A gear shaper's crank arm swings to shift the cutter's stroke. A fixed switch must trip before the arm meets its lower stop, and this part carries the adjustable trip dog on the arm's side.

- Dog as set: 832 mm from the arm's pivot, on a line 6.4 degrees above the arm's own centre line. It is adjusted square to that line, at least 10 mm down and 20 mm up.
- Dog: 40 mm long, 10 wide and 8 high, with a tongue 5.8 wide and 2.5 deep. It clamps against a nut 10.5 x 16 x 3, and its screw ends flush with the nut.
- Switch plunger: its tip stands 20.5 mm off the arm's side. The dog must press it in by at least 3 mm, and nothing else may touch it.
- Seat: flat, but the joint between arm and cover crosses it 12 mm above the dog. The cover's edge is 27 mm high.
- Only the plunger's spring loads it.
- 20 a year, in oil mist.

The dog must slide, clamp anywhere and stand at the right height for the plunger. A straight T-slotted rail does this, and with only a plunger's push on it, aluminium bar is strong enough and quick to mill.

The rail is 14 mm wide and 16 high. Its top passes 4.5 mm below the plunger's tip, while the dog reaches 24 mm and presses the plunger in by 3.5.

The slot is 6 mm wide through lips 3 mm thick, so the dog's 2.5 mm tongue doesn't touch the nut. Below them it is 11 wide and 4 deep, which lets the nut slide but not turn.

Two M4 screws hold the rail. Their heads end 8.5 mm above the seat, and the slot's floor is at 9, so the nut passes over them. One screw is 11 mm below the dog's set position, in the arm. The other is 27 above it, near the middle of the cover's edge, so neither meets the joint. The rail is 99 mm long.

The model, in build123d:

```python
"""Upper cam rail. The origin is on the seat at the dog's set position; Y runs up the rail, and Z out from the arm's side."""

from build123d import *

CAM_RAIL, RAIL_TRACK = (14, 16), (6, 3)  # width, height
RAIL_SLOT = (11, 4)
RAIL_SEAT_H = 4.5
CAM_RAILS = {"upper": (0, 6.4, (-20, 79), (-11, 27)), "lower": (0, -6.7, (-53, 25), (18, -7)),
             "long": (1, -4.2, (-128, 106), (86, 40))}  # track, the dog's angle about the pivot, span and screws from the dog
CLEAR = {3: 3.4, 4: 4.5, 5: 5.5, 6: 6.6, 8: 9, 10: 11, 12: 13.5, 16: 17.5}
SINK = {3: 6, 4: 8, 5: 10, 6: 11, 8: 14, 10: 18, 12: 20}
CUT = Mode.SUBTRACT
ABOVE, BELOW = (Align.CENTER, Align.CENTER, Align.MIN), (Align.CENTER, Align.CENTER, Align.MAX)


def about(middle, width):
    return middle - width / 2, middle + width / 2


def size(span):
    return abs(span[1] - span[0])


RAIL_BOLTS = {name: [Pos(0, along, RAIL_SEAT_H) for along in screws] for name, (*_, screws) in CAM_RAILS.items()}


def across(axis, span):
    """The sketch plane of a feature that runs along the axis over the span."""
    low, high = sorted(span)
    return {"x": Plane.YZ.offset(low), "y": Plane.XZ.offset(-high), "z": Plane.XY.offset(low)}[axis]


def prism(axis, span, points, radius=0, mode=Mode.ADD):
    plane = across(axis, span)
    with BuildSketch(plane) as outline:
        Polygon(*points, align=None)
        if radius:
            fillet(outline.vertices(), radius)
    extrude(outline.sketch, amount=size(span), dir=plane.z_dir, mode=mode)


def block(x, y, z, radius=0, axis="z", mode=Mode.ADD):
    """A box; its edges along the axis are rounded."""
    span, (a0, a1), (b0, b1) = {"x": (x, y, z), "y": (y, x, z), "z": (z, x, y)}[axis]
    prism(axis, span, [(a0, b0), (a1, b0), (a1, b1), (a0, b1)], radius, mode)


def drill(places, diameter, depth, align=BELOW):
    with Locations(*places):
        Cylinder(diameter / 2, depth, align=align, mode=CUT)


def clear(places, thread, depth, sink=0):
    """Clearance holes under the heads, and counterbores over them."""
    drill(places, CLEAR[thread], depth)
    if sink:
        drill(places, SINK[thread], sink, ABOVE)


name = "upper"

(width, height), (track, lips), (slot, depth), (_, _, span, _) = CAM_RAIL, RAIL_TRACK, RAIL_SLOT, CAM_RAILS[name]
with BuildPart() as rail:
    block(about(0, width), span, (0, height))
    block(about(0, track), span, (height - lips, height), mode=CUT)
    block(about(0, slot), span, (height - lips - depth, height - lips), mode=CUT)
    clear(RAIL_BOLTS[name], 4, height, height)

result = rail.part
```
